Dust and fingers must stay out of a motor inside a closed mower chassis, and this cover does that while housing the lead connections beside the motor. From the joint face, a rotor 36 mm in diameter turns up to 20.1 mm high, and a lead holder 21.8 mm wide and 17.4 mm high reaches 25.9 mm from the axis, with wires leaving sideways 22.8 mm out through a grommet. The holder lies at 0 degrees, the wires leave toward 90, and the holder's floor closes from below what overhangs the flange. The grommet's rubber neck is 3.1 mm wide at its top, 17.4 mm up, and stands 2.8 mm up on a tongue of the holder. The motor flange offers a rim 48 mm outside and 44.4 mm inside, with a 0.6 mm chamfer at the bore's mouth, and three M3 threads on a 51 mm circle at 90, 218 and 315 degrees; everything must stay within 66 mm diameter and 35 mm height, and 20,000 covers are needed a year.

The cover carries no load beyond handling, but has a barrel, a box and screw bosses in one piece. Moulded PA6-GF30 with 1.5 mm walls does this in an open-and-shut mould with 1 degree of draft on the walls and 0.6 on the ribs, screw holes and notch.

The barrel continues the flange's 48 mm. The box grows out of it, 25 mm wide and 27.5 mm from the axis, which leaves 0.1 mm round the lead holder. The roof is at 19.5 mm, too low for the rotor, so a 42 mm crown rises 3 mm more over it. That leaves 0.9 mm above the rotor and keeps the rest low.

Three ribs run 1.5 mm past the rim and centre the cover in the 44.4 mm bore, below its chamfer, with 0.14 mm of play a side, so the rim needs no step. The bosses have 3.4 mm holes for M3.

The wires' notch is open at the rim and flared, so the cover slides down over a grommet that is already in place.

The model, in build123d:

```python
"""Rear cover."""

from math import cos, radians, sin, tan
from build123d import *

FLANGE_L = 17
FRONT_RING_L = 30
REAR_RING_L = 25.5
GASKET_T = 0.3
FRONT_RING_Z = FLANGE_L + GASKET_T
REAR_RING_Z = FRONT_RING_Z + FRONT_RING_L
BELL_Z = REAR_RING_Z + REAR_RING_L + GASKET_T
BELL_D = 48
BELL_L = 21
EAR_PCD = 51
EAR_D = 6.6
EAR_SPLAY = 20
EAR_FLANK = 5.5
EAR_ANGLES = (-45, -142, 90)
SEAT_D = 44.4
SEAT_Z = 15
COVER_HOLE = 3.4
COVER_L, COVER_WALL, COVER_DRAFT, COVER_BLEND, BOSS_L = 19.5, 1.5, 1, 1.5, 19.7
BOX_X, BOX_W, BOX_CORNER = 27.5, 25, 2.5
CROWN_D, CROWN_H, CROWN_DRAFT, CROWN_BLEND = 42, 3, 5, 2.5  # over the rotor
TAB_W, TAB_T, TAB_L, TAB_ANGLE = 1.2, 1, 1.5, 60
WIRE_X = 22.8
NOTCH_W = 2.8
NOTCH_L = 17.4
NOTCH_DRAFT = 0.6
NOTCH_FLARE = 0.5
LIP_T = 1
HOLDER_FLOOR = 1.2
COVER_Z = BELL_Z + BELL_L
BASE_Z = BELL_Z + SEAT_Z
POST_H = BELL_L - SEAT_Z + HOLDER_FLOOR
BOARD_T = 1.6
BOARD_Z = BASE_Z + POST_H
BOARD_TOP = BOARD_Z + BOARD_T - COVER_Z
UP = (Align.CENTER, Align.CENTER, Align.MIN)


def polar(radius, angle):
    return radius * cos(radians(angle)), radius * sin(radians(angle))


def lean(height, draft):
    return height * tan(radians(draft))


EARS = [polar(EAR_PCD / 2, angle) for angle in EAR_ANGLES]


def half_section(*corners):
    """Half of a round piece's section, from corners (diameter, z) or (diameter, z, fillet radius)."""
    with BuildSketch(Plane.XZ) as section:
        with BuildLine():
            Polyline([(c[0] / 2, c[1]) for c in corners], close=True)
        make_face()
        for d, z, radius in (c for c in corners if len(c) == 3):
            fillet(section.vertices().sort_by_distance((d / 2, z, 0))[0], radius)
    return section.sketch


def ear_outline():
    """A screw ear on +x, its flanks splayed into the wall."""
    with BuildSketch() as ear:
        with BuildLine():
            nose = CenterArc((EAR_PCD / 2, 0), EAR_D / 2, EAR_SPLAY - 90, 180 - 2 * EAR_SPLAY)
            root = nose @ 1 + Vector(polar(EAR_FLANK, 180 - EAR_SPLAY))
            Polyline(nose @ 1, root, (root.X, -root.Y), nose @ 0)
        make_face()
    return ear.sketch


def cover_body(inset):
    """Barrel and terminal box as one drafted solid, set in from the cover's outside."""
    with BuildPart() as body:
        with BuildSketch():
            Circle(BELL_D / 2 - inset)
            RectangleRounded(BOX_X - inset, BOX_W - 2 * inset, BOX_CORNER - inset, align=(Align.MIN, Align.CENTER))
        extrude(amount=COVER_L - inset)
        draft(body.faces().filter_by(Plane.XY, reverse=True), Plane.XY, COVER_DRAFT)
        fillet(body.faces().sort_by(Axis.Z)[-1].edges(), max(COVER_BLEND - inset, 0.5))
        crown, roof = CROWN_D - 2 * inset, COVER_L - inset
        revolve(half_section((0, roof), (crown, roof), (crown - 2 * lean(CROWN_H, CROWN_DRAFT), roof + CROWN_H, CROWN_BLEND - inset),
                             (0, roof + CROWN_H)), Axis.Z)
    return body.part


def notch_outline(grow=0, start=0, end=NOTCH_L, slope=NOTCH_DRAFT):
    """The leads' notch, seen along y; it widens toward the rim."""
    foot, top = (NOTCH_W / 2 + grow + lean(NOTCH_L - z, slope) for z in (start, end))
    with BuildSketch(Plane.XZ) as outline:
        Polygon((WIRE_X - foot, start), (WIRE_X + foot, start), (WIRE_X + top, end), (WIRE_X - top, end), align=None)
    return outline.sketch


def notch_mouth(grow=0):
    """The flared mouth that leads the cover's notch onto the grommet, seen along y."""
    top = NOTCH_W / 2 + grow + lean(NOTCH_L - BOARD_TOP, NOTCH_DRAFT)
    with BuildSketch(Plane.XZ) as outline:
        Polygon((WIRE_X - top - NOTCH_FLARE, 0), (WIRE_X + top + NOTCH_FLARE, 0), (WIRE_X + top, BOARD_TOP), (WIRE_X - top, BOARD_TOP), align=None)
    return outline.sketch


pilot, roof = SEAT_D / 2 - 0.1, COVER_L - COVER_WALL / 2
with BuildPart() as rib:  # three ribs run on past the rim and centre the cover in the bell
    with BuildSketch(Plane((pilot, 0, roof), x_dir=(1, 0, 0), z_dir=(0, 0, -1))):
        Rectangle(2 * TAB_T + 2 * lean(roof, 0.6), TAB_W + lean(roof, 0.6))
    extrude(amount=roof + TAB_L, taper=0.6)
    revolve(half_section((2 * pilot, 0), (BELL_D, 0), (BELL_D, -2 * TAB_L), (2 * pilot - 0.4, -2 * TAB_L)), Axis.Z, mode=Mode.SUBTRACT)
with BuildPart() as cover:
    add(cover_body(0))
    for angle in EAR_ANGLES:
        extrude(Rot(0, 0, angle) * ear_outline(), BOSS_L, taper=COVER_DRAFT)
    with Locations(*EARS):
        Cone(COVER_HOLE / 2 + lean(BOSS_L, 0.6), COVER_HOLE / 2, BOSS_L, align=UP, mode=Mode.SUBTRACT)
    add(cover_body(COVER_WALL), mode=Mode.SUBTRACT)
    for outline in (notch_mouth(), notch_outline(0, BOARD_TOP)):
        extrude(Pos(0, BOX_W / 2 + LIP_T) * outline, COVER_WALL + 2 * LIP_T, mode=Mode.SUBTRACT)
    with PolarLocations(0, 3, TAB_ANGLE):
        add(rib.part)

result = cover.part
```
